- 19,200 a year, two for each of an oven's eight flat heaters.
- It leads a live M4 terminal post out through the heater's earthed steel back plate, at 220 V and about 330 °C (estimate).
- Datum: the plate's outer face. The plate is 1.5 mm thick, with a Ø11 hole round the post.
- The post has a Ø5.5 flange, whose top lies 1.1 mm below the datum. Its end stands 17.9 mm above.
- Above the bush the post takes a Ø9 × 0.8 washer, two nuts of 3.2 mm and up to two ring terminals of 0.8 mm. The first nut pulls the post tight against the plate.
- A steel strap, screwed to the oven's wall, crosses the plate with its edge 8 mm from the post's axis. The bush must meet that edge before the heater can creep along the wall.

This bush insulates, centres the post and stops the heater from creeping. At 330 °C and 220 V I choose steatite, which is dry-pressed along its axis and fired. A plain round, stepped outside and in its bore, suits that.

The collar is Ø15. Its side stands 0.5 mm from the strap's edge, so the heater can creep little further than that. It is 7 mm high. From the live washer over the collar's top and down its side to the plate is about 10 mm along the surface. The shortest way to earth is under the bush, where the post's flange faces the edge of the plate's hole across 2.75 mm, or 2.3 mm with all play to one side. Mains at 220 V needs about 1.5 mm, in air and over steatite, so that is enough. Washer, nuts and terminals need 8.8 mm more, 15.8 in all, and the post offers 17.9.

The spigot, Ø10.6, centres the bush in the plate's Ø11 hole. It is 1 mm long, and so ends within the 1.5 mm plate. The post's flange lies 1.1 mm down. The 0.1 mm between them is less than pressed steatite, plate and weld flange vary together, so with a straight bore some bushes would land on the flange instead of seating on the plate, and the nut wouldn't pull the post tight. The bore therefore has a counterbore at the spigot's end, Ø6.5 and 1 mm deep, which a stepped core pin presses. It takes in the Ø5.5 flange with the post's 0.25 mm of play to each side, and its floor stands 1.1 mm above the flange.

The bore is Ø4.5 for the M4 post. The rims at both ends have 0.4 mm chamfers.

The part in OpenSCAD (millimetres):

```openscad
// Post bush. Steatite; it carries a post through the pressure plate

$fn = 96;

POST_HOLE = 11;
POST_SPIGOT = 1;
POST_COLLAR = [15, 7];
POST_RECESS = [6.5, 1];  // counterbore that takes in the post's flange
CLEAR = [[3, 3.4], [4, 4.5], [5, 5.5], [6, 6.6], [8, 9]];
CHAMFER = 0.4;

module bush() {
    collar_r = POST_COLLAR[0] / 2;
    spigot_r = POST_HOLE / 2 - 0.2;
    hole_r = lookup(4, CLEAR) / 2;
    recess_r = POST_RECESS[0] / 2;
    top = POST_COLLAR[1];
    bottom = -POST_SPIGOT;
    recess_floor = bottom + POST_RECESS[1];

    rotate_extrude()
        polygon([
            [recess_r + CHAMFER, bottom],
            [spigot_r - CHAMFER, bottom],
            [spigot_r, bottom + CHAMFER],
            [spigot_r, 0],
            [collar_r, 0],
            [collar_r, top - CHAMFER],
            [collar_r - CHAMFER, top],
            [hole_r + CHAMFER, top],
            [hole_r, top - CHAMFER],
            [hole_r, recess_floor],
            [recess_r, recess_floor],
            [recess_r, bottom + CHAMFER]
        ]);
}

bush();
```
